This shaft carries and turns the tower of an autosampler. Depths run down from the tower's underside.

- Tower plate, 6 thick: centre hole 20.1; four M4 screws from above on a 43 mm circle.
- Two 6005 bearings, bore 25, at depths 11 to 23 and 79 to 91, with a spacer between. Inner-ring faces are 32 across. The fixed housing is 54 across and ends at depth 11.
- Toothed pulley, bore 25, at 91 to 108.5; its M3 set screw is at 95.5.
- Stop dog, 3 thick, below the pulley; its bore has one flat, 11.6 from the axis and midway between two of the tower's screws, which sets where the swing stops.
- Lock nut M25 x 1.5, 7 thick, below the dog; it clamps the whole stack.

A bundle of cables about 8 mm thick passes up the middle and twists through 205°. The tower loads the shaft with 4 N m of bending; the drive gives up to 1.5 N m. Indoor air, 1,000 a year.

Cables through the middle make this a hollow shaft. With 25 mm bearings, a 16 mm bore still leaves a 4.5 mm wall. Bending at the upper bearing is 4,000/1,277 = 3 MPa, so strength decides nothing, and I choose stainless steel 303 because it turns and drills cleanly.

At the top a 56 mm flange, 6 mm thick, takes the tower on four tapped M4 holes. A 20 mm spigot centres it. Below the flange a 31 mm collar, 5 mm long, bears on the upper inner ring only and lifts the flange clear of the fixed housing.

From there down the shaft is a plain 25 mm, so bearings, spacer, pulley, dog and nut all slide on from below. One milled flat, 1 mm deep, keys the dog and gives the pulley's set screw a seat. The end is threaded M25 x 1.5. Both mouths of the bore are chamfered for the cables.

CAD program (CadQuery, mm):

```python
"""Spindle, upright along z. The tower's underside is at z = 129, so a depth in the brief is 129 - z."""

import cadquery as cq

DRIVE_Z = 38
HOUSING_TOP = 118
PLATE_T = 6
FLOOR_PLATE = 129

SPINDLE_END = 10
SPINDLE_FLAT = 23
SPINDLE = [(8.5, SPINDLE_END), (11.5, SPINDLE_END), (12.5, SPINDLE_END + 1), (12.5, HOUSING_TOP), (15.5, HOUSING_TOP), (15.5, FLOOR_PLATE - 6), (27.5, FLOOR_PLATE - 6), (28, FLOOR_PLATE - 5.5), (28, FLOOR_PLATE),
           (10, FLOOR_PLATE), (10, FLOOR_PLATE + 2.5), (9.5, FLOOR_PLATE + 3), (8.5, FLOOR_PLATE + 3), (8, FLOOR_PLATE + 2.5), (8, SPINDLE_END + 0.5)]

# A flat for a set screw, square to x.
flat = (
    cq.Workplane("XY", origin=(SPINDLE_FLAT / 2, 0, SPINDLE_END))
    .box(SPINDLE_FLAT / 2, 2 * SPINDLE_FLAT, DRIVE_Z - 1 - SPINDLE_END, centered=(False, True, False))
)

result = (
    cq.Workplane("XZ")
    .polyline(SPINDLE)
    .close()
    .revolve(360, (0, 0, 0), (0, 1, 0))
    .cut(flat)
    .copyWorkplane(cq.Workplane("XY", origin=(0, 0, FLOOR_PLATE + PLATE_T)))
    .polarArray(21.5, 45, 360, 4)
    .hole(4, 13)
)
```
